Directly behind the first nozzles, 72 turbine buckets take power from gas at up to 1,600 °C, at 3,000 rpm. They come as eight castings of nine; design one. The gas pushes each bucket round with about 7.4 kN.

The wheel's rim has a radius of 1,010 mm and is 170 mm wide. Half widths of its fir-tree slots, by depth below the rim: 22.2 mm at 10, 35.2 at 26, 17.2 at 38, 30.2 at 56, 12.2 at 68, 20.2 from 80 to 90. These are to sharp corners; those at 26, 38, 56, 68 and 80 are then rounded to 6, 3, 6, 3 and 12 mm. Below each root a 20 mm channel brings air at 480 °C. Each root must seat by itself.

The gas runs between radii 1,130 and 1,400 mm; leave at least 7 mm at the tips when cold. Fixed nozzle bands, with their undersides at radius 1,105 mm, end 19 mm ahead of the rim and start again 25 mm behind it. Keep gas from falling through those gaps to the wheel. We build 96 castings a year.

Twisted airfoils with curved platforms, nine to a piece, suit investment casting. The fir trees are then machined to fit.

Each airfoil stands free and thins from 38 mm at the foot to 19 mm at the tip, to lighten the end that pulls hardest. It still pulls with 6.2 kg x 1.24 m x (314 rad/s)² = 0.76 MN, or about 180 MPa over 4,300 mm². Alloy 625 casts well and resists the gas, but at that stress it will creep at full firing. Before continuous service the segment must be poured in a precipitation-hardened alloy.

Nine passages of 5 to 8 mm cool each bucket. They are drilled from the tip and, 2 mm wider, from the root, so that the two meet in the platform. Alone they would leave the airfoil's skin about midway between their air at 480 °C and gas at 1,600 °C, near 1,040 °C, and alloy 625 resists hot gas only to about 980 °C. So each airfoil has 200 film holes of 1.2 mm, spark-eroded through its skin into three of the passages: one row at the nose and two on each side, with 6 mm from hole to hole. Rows like these take about a fifth off the 1,120 °C between gas and air. The skin then meets about 1,380 °C, and settles near 930 °C.

Slits of 1 mm part the platforms. Neighbours stay joined only by a 6 mm leaf in the rear skirt, below the gas, so each root can seat alone.

Wings 45 mm long reach under the nozzle bands on both sides and cover the gaps.

CAD program (CadQuery, mm):

```python
"""Bucket segment 1. Tapered, twisted and free-standing, without tip shrouds

The origin is on the shaft's axis, 1705 mm ahead of the middle of the wheel's rim, and x runs forward.
Clock angles run from +y toward +z.
"""

from math import degrees
import cadquery as cq

PLATFORM_SLIT = 1
HOT_TIP = 1400
HOT_HUB = 1130
HOT_GAP = 7
SEGMENTS = 8  # the airfoils of an eighth of a row are one casting
X, WIDTH, COUNT = -1705, 170, 72
BUCKET_FOILS = [(150, 38, 40, 8), (142, 26, 33, 18), (136, 19, 26, 28)]  # chord, thickness, camber and stagger, at even steps from the foot to the tip
BUCKET_POINTS = (12, 1, 6, 3)
BUCKET_SHIFT = 4  # the airfoil stands so far off its root, to balance the platform
RIM_R = 1010
FIR_TREE = [(22, 105), (22, -10), (35, -26, 6), (17, -38, 3), (30, -56, 6), (12, -68, 3), (20, -80, 12), (20, -90)]  # from the shank down
BUCKET_AIR = [(0.38, 6), (0.29, 8), (0.2, 8), (0.1, 8), (0, 8), (-0.1, 8), (-0.2, 8), (-0.29, 6), (-0.36, 5)]
FILM_D, FILM_ZS = 1.2, range(1146, 1381, 6)  # film holes: diameter, and heights on the upright bucket
FILM_ROWS = [(0.38, -48), (0.2, 115), (0.2, -150), (-0.1, 145), (-0.1, -130)]  # the passage, and the way out in degrees from the chord
BUCKET_PLATFORM_T, SKIRT_T, SKIRT_LEAF = 20, 12, 6  # only a leaf in the cool skirt behind the shanks ties one bucket to the next
WING_L, WING_R, WING_TS = 45, 1093, (4, 16)  # a platform's wings reach under the nozzles
PLATFORM_START = 0.24  # how far the platforms are set round the shaft, so that each lies under the whole of its airfoil


def both_ends(points, middle=0):
    """A half outline and its image across the second axis."""
    return [(middle + u, v) for u, v in points] + [(middle - u, v) for u, v in reversed(points)]


def around(upright, angles):
    """Copies of upright solids at these clock angles."""
    return cq.Workplane().newObject(
        [s.rotate(cq.Vector(0, 0, 0), cq.Vector(1, 0, 0), a - 90) for a in angles for s in upright.vals()])


def bucket_profile(chord, thick, camber, place):
    """Like points of the back, tail, belly and nose on every section, with straight lines between them"""
    nose, tail, half = thick / 5, max(thick / 14, 0.6), thick / 2
    front, rear = chord / 2 - thick / 5, -chord / 2
    centre = cq.Vector(front, -camber, 0)
    ahead = cq.Vector(chord, -4 * camber, 0).normalized() * nose
    side = cq.Vector(-ahead.y, ahead.x, 0)
    back, belly = centre + side, centre - side
    upper, lower = cq.Vector(rear, tail - camber, 0), cq.Vector(rear, -tail - camber, 0)
    edges = [
        cq.Edge.makeThreePointArc(back, cq.Vector(0, half, 0), upper),
        cq.Edge.makeLine(upper, lower),
        cq.Edge.makeThreePointArc(lower, cq.Vector(0, -half, 0), belly),
        cq.Edge.makeThreePointArc(belly, centre + ahead * 0.7, back),
    ]
    points = [edge.moved(place).positionAt(k / count)
              for edge, count in zip(edges, BUCKET_POINTS) for k in range(count)]
    return cq.Wire.makePolygon(points, close=True)


def on_camber(chord, camber, place, ahead):
    """The point of a camber line that lies so many chords ahead of its middle."""
    return cq.Vector(*(place * cq.Location((ahead * chord, -4 * camber * ahead ** 2, 0))).toTuple()[0])


def drill(mouth, foot, d, pointed=False):
    """A drill from just outside the mouth to just past the foot."""
    way = (foot - mouth).normalized()
    start, depth = mouth - way, round((mouth - foot).Length) + 4
    tool = cq.Solid.makeCylinder(d / 2, depth, start, way)
    if pointed:
        tool = tool.fuse(cq.Solid.makeCone(d / 2, d / 4, 0.15 * d, start + way * depth, way))
    return tool


front, rear = X + WIDTH / 2, X - WIDTH / 2
angles = [180 / COUNT + 360 * k / COUNT for k in range(COUNT // SEGMENTS)]

# The centroids stand on one line, so that their pull does not bend the airfoil
low = HOT_HUB - BUCKET_PLATFORM_T / 2
step = (HOT_TIP - HOT_GAP - 1 - low) / (len(BUCKET_FOILS) - 1)
sections = [
    (chord, thick, camber,
     cq.Location((X, BUCKET_SHIFT, low + k * step), (0, 0, 1), stagger) * cq.Location((0, camber / 5, 0)))
    for k, (chord, thick, camber, stagger) in enumerate(BUCKET_FOILS)
]
foil = cq.Workplane(obj=cq.Solid.makeLoft([bucket_profile(*sizes) for sizes in sections], True))

# Film holes, each from inside a passage out through the skin; the passages themselves are drilled last
films = []
for ahead, turn in FILM_ROWS:
    foot, tip = [on_camber(chord, camber, place, ahead)
                 for chord, _, camber, place in (sections[0], sections[-1])]
    for z in FILM_ZS:
        share = (z - foot.z) / (tip.z - foot.z)
        stagger = BUCKET_FOILS[0][3] + share * (BUCKET_FOILS[-1][3] - BUCKET_FOILS[0][3])
        spot = cq.Location((foot + (tip - foot) * share).toTuple(), (0, 0, 1), stagger + turn)
        films.append(cq.Solid.makeCylinder(FILM_D / 2, 36, cq.Vector(2, 0, 0), cq.Vector(1, 0, 0)).moved(spot))
foil = foil.cut(cq.Workplane().newObject(films))

# Fir tree root
tree = (
    cq.Workplane("YZ", origin=(rear, 0, 0))
    .polyline(both_ends([(p[0], RIM_R + p[1]) for p in FIR_TREE]))
    .close()
    .extrude(WIDTH)
)
for w, h, r in (p for p in FIR_TREE if len(p) == 3):
    for y in (w, -w):
        tree = tree.edges(cq.NearestToPointSelector((X, y, RIM_R + h))).fillet(r)

# Platform, with its wings and the skirt behind the shanks
half, (tip_t, root_t) = WIDTH / 2, WING_TS
end = [(half - SKIRT_T, HOT_HUB - BUCKET_PLATFORM_T), (half - SKIRT_T, WING_R - root_t), (half, WING_R - root_t),
       (half + WING_L, WING_R - tip_t), (half + WING_L, WING_R), (half, WING_R), (half, HOT_HUB)]
*rest, _, inside = both_ends(end, X)
outline = [*rest, (rear, RIM_R + 1), (inside[0], RIM_R + 1), inside]
gap = degrees(2 * PLATFORM_SLIT / HOT_HUB)
platform = (
    cq.Workplane("XY")
    .polyline(outline)
    .close()
    .revolve(360 / SEGMENTS - gap, (0, 0, 0), (1, 0, 0))
    .rotate((0, 0, 0), (1, 0, 0), PLATFORM_START + gap / 2)
)

casting = platform.union(around(foil, angles)).union(around(tree, angles))

# Down through the platform, and up through the skirt beside it
slit_angles = [PLATFORM_START + 360 * k / COUNT for k in range(1, COUNT // SEGMENTS)]
platform_slit = (
    cq.Workplane("XY")
    .box(WIDTH + 2 * WING_L, PLATFORM_SLIT, HOT_HUB + 10 - (RIM_R + SKIRT_T), centered=False)
    .translate((rear - WING_L, -PLATFORM_SLIT / 2, RIM_R + SKIRT_T))
)
skirt_slit = (
    cq.Workplane("XY")
    .box(SKIRT_T + 1, PLATFORM_SLIT, WING_R - root_t - 1 - (RIM_R - 10), centered=False)
    .translate((rear - 1, -PLATFORM_SLIT / 2 - SKIRT_LEAF - PLATFORM_SLIT, RIM_R - 10))
)

# Each passage is drilled from the tip and from the root, to meet in the platform
drills = []
for ahead, d in BUCKET_AIR:
    foot, tip = [on_camber(chord, camber, place, ahead)
                 for chord, _, camber, place in (sections[0], sections[-1])]
    under = cq.Vector(foot.x, 0, RIM_R + FIR_TREE[-1][1] - 1)
    drills += [drill(tip, foot, d), drill(under, foot, d + 2, pointed=True)]
air = cq.Workplane().newObject(drills)

result = (
    casting
    .cut(around(platform_slit, slit_angles))
    .cut(around(skirt_slit, slit_angles))
    .cut(around(air, angles))
)
```
